- Holds two water-sensing pins at floor level on a skirting board, and joins them to their cable for good. It may stand under water.
- Datum: middle of the body's lower end, halfway through its thickness; Y up, mm.
- Pins: 1.6 across, 21 long, at X ±4.5, reaching 3 below the body. Their upper ends have heads 2.4 across and 1.8 high.
- Cable: 3 across, PVC, arriving from above on the centre line. Its jacket ends at Y 23.5, and two cores 1 across spread from there to the pins.
- Wall screw: one ST2.9, pan head 5.6 across and 2.4 high, on the centre line.
- Loads: 20 N pull on the cable, 10 N on a pin's tip from a broom.
- Room: 25 wide, 45 high with the pins, 10 deep with the screw's head.
- -20 to 60 °C; 30,000 a year.

Water must not creep in to the solder joints, so the body is moulded straight over pins, cores and cable. A box with a lid would need a seal at every entry. TPU is tough, grips the PVC jacket and gives when it is kicked.

The body is 18 x 27.5 x 7 mm, which leaves 2 mm of TPU in front of the jacket's end and behind it. A tapered boot adds 6.5 mm. Together they hold 10.5 mm of jacket, so the 20 N pull shears the bond with only 20 / (π x 3 x 10.5) = 0.2 MPa.

The screw passes between the pins through a 4 mm hole at Y 13.2, with 1.7 mm of TPU to each pin. The head sits 1 mm deep in a 7 mm ring, and the whole is 8.4 mm deep.

Below it, a hollow from the back thins the middle to 2.5 mm. The gate is between the pins, so the melt reaches the loose cores last. Two blind dots mark the front.

The model, in CadQuery:

```python
"""Probe body."""

import cadquery as cq

DRAFT = 1.5
CABLE_D, CORE_D = 3, 1  # PVC; two cores of 26 AWG
PROBE_W, PROBE_H, SHOULDER_Y, SHOULDER_R = 18, 27.5, 21.5, 3.5
SIDE_ROUND, END_ROUND = 3, 0.8
PROBE_T, HOLLOW_W, HOLLOW_L, HOLLOW_Y, HOLLOW_DEPTH = 7, 4, 7.5, 5.7, 4.5  # cored from the back
BOOT_D, BOOT_TIP_D, BOOT_L = 6.4, 4.8, 6.5
EYE_Y, EYE_D, RING_D, RING_DEPTH = 13.2, 4, 7, 1
DOT_X, DOT_Y, DOT_D = 2.25, 19.3, 1
DOT_DEPTH = 1.5  # blind, well short of the cores
PIN_D, PIN_PITCH, PIN_OUT, PIN_TIP_R = 1.6, 9, 3, 0.5
PIN_L, PIN_HEAD_D, PIN_HEAD_H, CUP_DEPTH, JACKET_Y = 21, 2.4, 1.8, 1, 23.5  # the pins reach past the eye, so no loose core can be swept onto it
CORE_WAY = [(0.6, JACKET_Y), (0.6, 22.4), (PIN_PITCH / 2, 19), (PIN_PITCH / 2, PIN_L - PIN_OUT - CUP_DEPTH)]


def make_electrode():
    """Tip at z = 0; the head anchors it in the probe, and its cup takes the core."""
    return (
        cq.Workplane("XY")
        .circle(PIN_D / 2)
        .extrude(PIN_L)
        .faces("<Z")
        .edges()
        .fillet(PIN_TIP_R)
        .faces(">Z")
        .workplane(offset=-PIN_HEAD_H)
        .circle(PIN_HEAD_D / 2)
        .extrude(PIN_HEAD_H)
        .faces(">Z")
        .workplane()
        .hole(CORE_D, CUP_DEPTH)
    )


def probe_insert(beyond=0):
    """What lies in the probe's mould: the cable's end, and its two cores soldered into the electrodes."""
    way = cq.Wire.makePolygon([cq.Vector(x, y) for x, y in CORE_WAY]).fillet(1.5)
    core = (
        cq.Workplane("XZ", origin=(0, JACKET_Y, 0))
        .center(CORE_WAY[0][0], 0)
        .circle(CORE_D / 2)
        .sweep(way)
    )
    pin = make_electrode().rotate((0, 0, 0), (1, 0, 0), -90).translate((PIN_PITCH / 2, -PIN_OUT, 0))
    cable = (
        cq.Workplane("XZ", origin=(0, JACKET_Y, 0))
        .circle(CABLE_D / 2)
        .extrude(JACKET_Y - PROBE_H - BOOT_L - beyond)
    )
    return core.union(pin).mirror("YZ", union=True).union(cable)


def probe_form():
    """The probe's outside."""
    side = [(PROBE_W / 2, 0), (PROBE_W / 2, SHOULDER_Y), (BOOT_D / 2, PROBE_H)]
    boot = (
        cq.Workplane("XY")
        .polyline([
            (0, PROBE_H - SIDE_ROUND),
            (BOOT_D / 2, PROBE_H - SIDE_ROUND),
            (BOOT_TIP_D / 2, PROBE_H + BOOT_L),
            (0, PROBE_H + BOOT_L),
        ])
        .close()
        .revolve(360, (0, 0, 0), (0, 1, 0))
    )
    hollow = (
        cq.Workplane("XY", origin=(0, HOLLOW_Y, -PROBE_T / 2))
        .slot2D(HOLLOW_L, HOLLOW_W, 90)
        .extrude(HOLLOW_DEPTH, taper=DRAFT)
    )
    return (
        cq.Workplane("XY", origin=(0, 0, -PROBE_T / 2))
        .polyline(side + [(-x, y) for x, y in reversed(side)])
        .close()
        .extrude(PROBE_T)
        .edges("|Z and (not <Y)")
        .fillet(SHOULDER_R)
        .faces("|Z")
        .edges("not <Y")
        .fillet(SIDE_ROUND)
        .faces("<Y")
        .edges()
        .fillet(END_ROUND)
        .union(boot)
        .faces(">Y")
        .edges()
        .fillet(END_ROUND / 2)
        .faces(">Z")
        .workplane(origin=(0, 0, PROBE_T / 2))
        .pushPoints([(0, EYE_Y)])  # for an ST2.9 pan head
        .cboreHole(EYE_D, RING_D, RING_DEPTH)
        .pushPoints([(-DOT_X, DOT_Y), (DOT_X, DOT_Y)])  # the two dots
        .hole(DOT_D, DOT_DEPTH)
        .cut(hollow)
    )


result = probe_form().cut(probe_insert())
```
